- Bearing for the hub of a hand-operated switch handle, set in a steel enclosure wall. Each plug has two, one in a 2 mm wall and one in a 1.5 mm wall with a 2.5 mm backing plate.
- Both walls have a 28 mm hole.
- The hub is 17.9 mm in diameter. Measured from the wall's outer face, its levers sit 5.5 mm outside and 24.5 mm inside.
- At the 2 mm wall a wave washer, 20 x 25.5 mm and 1 mm high when fitted, lies under the outer lever.
- At one wall a latch's heel rests against the underside of the bearing, 13.9 mm from the axis and 4.8 to 7.8 mm inside the outer face.
- Motion: 43 degrees of swing by hand, 36 from OFF to ON and 7 past OFF to reset, greased.
- Load: 150 N in any direction at the handle's eye, 142 mm from the axis.
- Dry indoor use. 4,000 a year.

A hub running in thin sheet would rock, so the bearing uses all the length between the levers: 24.5 mm inside and 4.5 mm outside, with the last 1 mm left to the wave washer. Over those 29 mm, 0.1 mm of play lets the handle's eye rock only 0.5 mm either way. A sideways pull loads the ends of the bore with about 150 x 142 / 29 = 730 N.

The boss is turned from S235 bar, which welds well. Bore and barrel are cut in one chucking, so they run true to each other. The bore is reamed to 18 mm.

The 27.8 mm barrel slips into the wall's hole and is also the latch's rest. A 34 mm flange overlaps the hole by 3 mm all round. It sets the depth and takes the TIG stitches on the outside, away from the bore. Both ends have 0.5 mm chamfers.

The model, in build123d:

```python
"""Boss."""

from build123d import *

PLAY = 0.2
CHAMFER = 0.5
WAVE_T = 1
HUB_D = 18
BOSS_D = 28
BOSS_FLANGE = 34
HUB_OUT = 5.5
HUB_IN = 24.5
BOTTOM = (Align.CENTER, Align.CENTER, Align.MIN)
TOP = (Align.CENTER, Align.CENTER, Align.MAX)

with BuildPart() as boss:
    Cylinder(BOSS_FLANGE / 2, HUB_OUT - WAVE_T, align=BOTTOM)
    Cylinder((BOSS_D - PLAY) / 2, HUB_IN, align=TOP)
    ends = boss.edges().filter_by(GeomType.CIRCLE).sort_by(Axis.Z)
    chamfer([ends[0], ends[-1]], CHAMFER)
    Hole(HUB_D / 2)

result = boss.part
```
